A toy rover has a dish aerial that a child aims by hand. The origin is the tilt axis along x; z points to where the dish looks, in mm.

- It clips on a fixed bar, 2.2 across, between cheeks 5.8 apart with a radius of 2.4. The fork's floor is 3.1 from the axis.
- It tilts at least 45° each way and stays there against 0.1 mN·m of weight.
- A separate three-legged feed frame stands in the dish. Its square pegs, 1.2 on the flats, 1.7 over the corners and 2.0 long, should crush in round holes. They enter along z at (10.6, -10.2), (-10.6, -10.2) and (0, 6.8), and the feet rest at z 12.2, 12.2 and 9.8.
- It goes on with a thumb push of up to 30 N.
- 100,000 a year, in sun at up to 60 °C.

The shell is part of a sphere of 32 mm radius, 1.2 mm thick and trimmed to an octagon of 31 x 22 mm. Its back lies 6 mm from the bar's axis, clear of the cheeks. I mould it in ABS together with the boss behind it.

The boss is 5.5 mm wide, which leaves 0.15 mm at each cheek. Its seat is 2.0 mm, so the bar spreads it by 0.2 mm. A solid boss would be too stiff, so a 1.3 mm slit frees its rear wall as a spring. I estimate a hold of 1.3 mN·m at 0.5% strain, still to be tested.

The clip's lips stand in its middle 2.6 mm. A hollow runs from there out through the shell, and the mould's core reaches the lips by that way without a slide. The rib on the shell's back is round only on its outer half. Next to the boss it is widest 0.6 mm off the shell, and a fully round one would catch there by 0.2 mm on each side. So its sides run straight from there to the shell, 1.6 mm apart.

Three small bosses in the shell have round sockets of 1.5 mm, 2.1 mm deep. The pegs' corners are 0.2 mm over that and crush as they go in. With the bare shell behind it, the floor of the socket at (0, 6.8) would be only 0.2 mm thick at its thinnest and might not fill. So the shell's back has a flat pad under it, 3.3 mm across and at z 6.9, which makes the floor 0.8 mm.

The model, in OpenSCAD:

```openscad
// Dish.

$fn = 96;
eps = 0.01;
skin = 0.001;  // thickness of the slabs that span a hull

DRAFT = 0.7;  // degrees: the usual draft,
SHUT_OFF = 3;  // and that of steel that shuts on steel
LEAD_IN = 0.3;  // straight length of each lip, before the mouth flares
FLOAT = 0.15;  // play at each cheek
PINCH = 0.2;  // jaws are drawn as moulded: the bar spreads them by PINCH, which gives the friction
JAW_LIP = 0.22;  // each jaw's lip over its seat
FORK_X = 4.4;
FORK_T = 1.5;
DISH_BAR_D = 2.2;
DISH_L = 31;
DISH_W = 22;
DISH_CORNER = 3.6;
DISH_SPHERE = 32;
DISH_T = 1.2;
DISH_Y = -2.1;  // the shell's vertex from the bar
DISH_Z = 6;
DISH_SLIT = 1.3;  // the slit frees the boss's rear wall as a spring, which holds about 1.3 mN m against 0.1 of weight at 0.5% strain
DISH_LIPS = 2.6;
FEED_FEET = [[10.6, -10.2, 12.2], [-10.6, -10.2, 12.2], [0, 6.8, 9.8]];
FEED_PEG_D = 1.5;
FEED_PEG_L = 2;

half = FORK_X - FORK_T - FLOAT;

function both_sides(pts) =
    concat(pts, [for (i = [len(pts) - 1 : -1 : 0]) [-pts[i][0], pts[i][1]]]);

module octagon(length, width, corner) {
    polygon(both_sides([
        [length / 2 - corner, -width / 2],
        [length / 2, -width / 2 + corner],
        [length / 2, width / 2 - corner],
        [length / 2 - corner, width / 2]
    ]));
}

// A sketch in (y, z), extruded along x.
module side(length) {
    rotate([90, 0, 90]) linear_extrude(length, center = true) children();
}

// A convex sketch in (y, z) between two walls that stand at x = +-width at height top and draw in below it.
module between_walls(width, top) {
    slope = tan(DRAFT);
    hull()
        for (s = [-1, 1])
            multmatrix([
                [1, 0, s * slope, s * (width - top * slope)],
                [0, 1, 0, 0],
                [0, 0, 1, 0],
                [0, 0, 0, 1]
            ])
                side(skin) children();
}

function seat_r(bar) = (bar - PINCH) / 2;

// Where a lip leaves the seat, from the bar's axis.
function lip_height(bar, catch = JAW_LIP) =
    sqrt(pow(seat_r(bar), 2) - pow(seat_r(bar) - catch, 2));

// The room at a clip's ends: a seat that pinches the bar and is open toward +v, and a slit to depth behind.
module cradle(bar, reach, depth, slit) {
    seat = seat_r(bar);
    slope = tan(DRAFT);
    r = min(0.4 * slit, 0.9);
    circle(seat);
    polygon(both_sides([[seat, 0], [seat + reach * slope, reach]]));
    offset(r = r) offset(delta = -r)
        polygon(both_sides([[slit / 2 - depth * slope, -depth], [slit / 2, reach / 2]]));
}

// The room in a clip's middle: a mouth between two lips that flares toward +v, and a window as wide as the seat behind.
module jaws(bar, reach, back, catch) {
    seat = seat_r(bar);
    lip = seat - catch;
    land = lip_height(bar, catch) + LEAD_IN;
    circle(seat);
    polygon(both_sides([[lip, -eps], [lip, land], [lip + 0.4 * (reach - land), reach]]));
    polygon(both_sides([[seat, 0], [seat + back * tan(DRAFT), -back]]));
}

// The middle of a clip, which is length long at the bar; it narrows toward the mouth.
module lip_zone(width, length, back, reach) {
    slope = tan(SHUT_OFF);
    rotate([90, 0, 0])
        linear_extrude(width, center = true)
            polygon(both_sides([
                [length / 2 + back * slope, -back],
                [length / 2 - reach * slope, reach]
            ]));
}

// The room in a clip about the x axis that opens toward +z. Nothing lies behind the lips, so it draws straight.
module clip_room(bar, length, lips, reach, depth, back, slit, catch = JAW_LIP) {
    difference() {
        side(length) cradle(bar, reach, depth, slit);
        // the lips
        difference() {
            lip_zone(4 * bar, lips, back, reach + eps);
            side(length + 1) jaws(bar, reach + 2 * eps, back + eps, catch);
        }
    }
    intersection() {
        side(length) jaws(bar, reach + 2 * eps, back + eps, catch);
        lip_zone(4 * bar, lips, back, reach + eps);
    }
}

// The lower cap of the sphere that lies lift above the dish's back.
module dish_ball(lift) {
    r = DISH_SPHERE - lift;
    cap = 40;
    translate([0, DISH_Y, DISH_Z + DISH_SPHERE])
        rotate_extrude($fn = 180)
            polygon(concat(
                [for (a = [0 : cap]) [r * sin(a), -r * cos(a)]],
                [[0, -r * cos(cap)]]
            ));
}

// The room in the dish's boss, open through the shell; in front of the rear wall it runs out through both sides.
module dish_hollow() {
    top = DISH_Z + 3;
    rear = [[1.2, 2.8], [2.5, top]];
    between_walls(half - 1.1, top)
        polygon(concat(rear, [[-6.4, top], [-5.2, DISH_Z - 0.6], [-1.2, 2.8]]));
    between_walls(half + 0.2, top)
        polygon(concat(rear, [[-0.8, top], [-0.7, 2.8]]));
}

module boss_profile() {
    polygon([
        [-2.2, -0.6], [2.25, -0.4], [3.6, DISH_Z + 1.2],
        [-7, DISH_Z + 1.2], [-6.4, DISH_Z - 1.4]
    ]);
}

// boss that clips on the bar
module boss() {
    width = half + 0.06;
    top = DISH_Z + 2;
    bevel = 0.6;
    between_walls(width, top) circle(d = 4.6);
    // its front edges are chamfered
    hull() {
        between_walls(width - bevel, top) boss_profile();
        between_walls(width, top)
            intersection() {
                boss_profile();
                // the two front faces, prolonged and set back
                offset(delta = -bevel)
                    polygon([
                        [-7.6, DISH_Z + 3.8], [-6.4, DISH_Z - 1.4],
                        [2, DISH_Z - 11.8], [9, DISH_Z - 11.8], [9, DISH_Z + 3.8]
                    ]);
            }
    }
}

// rib in front of the boss
module rib() {
    translate([0, -6, DISH_Z - 0.5])
        rotate([atan2(5.4, 2), 0, 0])
            linear_extrude(norm([5.4, 2])) {
                circle(d = 1.6);
                translate([-0.8, 0]) square([1.6, 1]);  // straight sides from its widest line into the shell, so that it draws
            }
    translate([0, -11.4, DISH_Z + 1.5]) sphere(0.78);
}

module shell_and_boss() {
    difference() {
        union() {
            intersection() {
                dish_ball(0);
                translate([0, DISH_Y, DISH_Z - 1])
                    linear_extrude(9) octagon(DISH_L, DISH_W, DISH_CORNER);
            }
            boss();
            rib();
        }
        dish_ball(DISH_T);
        // the dish's clip opens downward
        rotate([180, 0, 0])
            clip_room(DISH_BAR_D, 2 * FORK_X, DISH_LIPS, 2.6, DISH_Z - 2, 3.2, DISH_SLIT);
        dish_hollow();
    }
}

module dish() {
    socket_d = FEED_PEG_D + 1.8;
    last = FEED_FEET[len(FEED_FEET) - 1];
    pad_z = last[2] - FEED_PEG_L - 0.9;
    pad_h = DISH_Z + 1.9 - pad_z;
    difference() {
        union() {
            shell_and_boss();
            // sockets for the feed frame; a flat pad behind the last one makes its floor 0.8 thick
            translate([last[0], last[1], pad_z])
                cylinder(h = pad_h, r1 = socket_d / 2 - pad_h * tan(DRAFT), r2 = socket_d / 2);
            intersection() {
                for (foot = FEED_FEET)
                    translate([foot[0], foot[1], DISH_Z])
                        cylinder(h = foot[2] - DISH_Z, d = socket_d);
                dish_ball(DISH_T / 2);
            }
        }
        for (foot = FEED_FEET)
            translate([foot[0], foot[1], foot[2] - FEED_PEG_L - 0.1])
                cylinder(h = FEED_PEG_L + 0.1 + eps, d = FEED_PEG_D);
    }
}

dish();
```
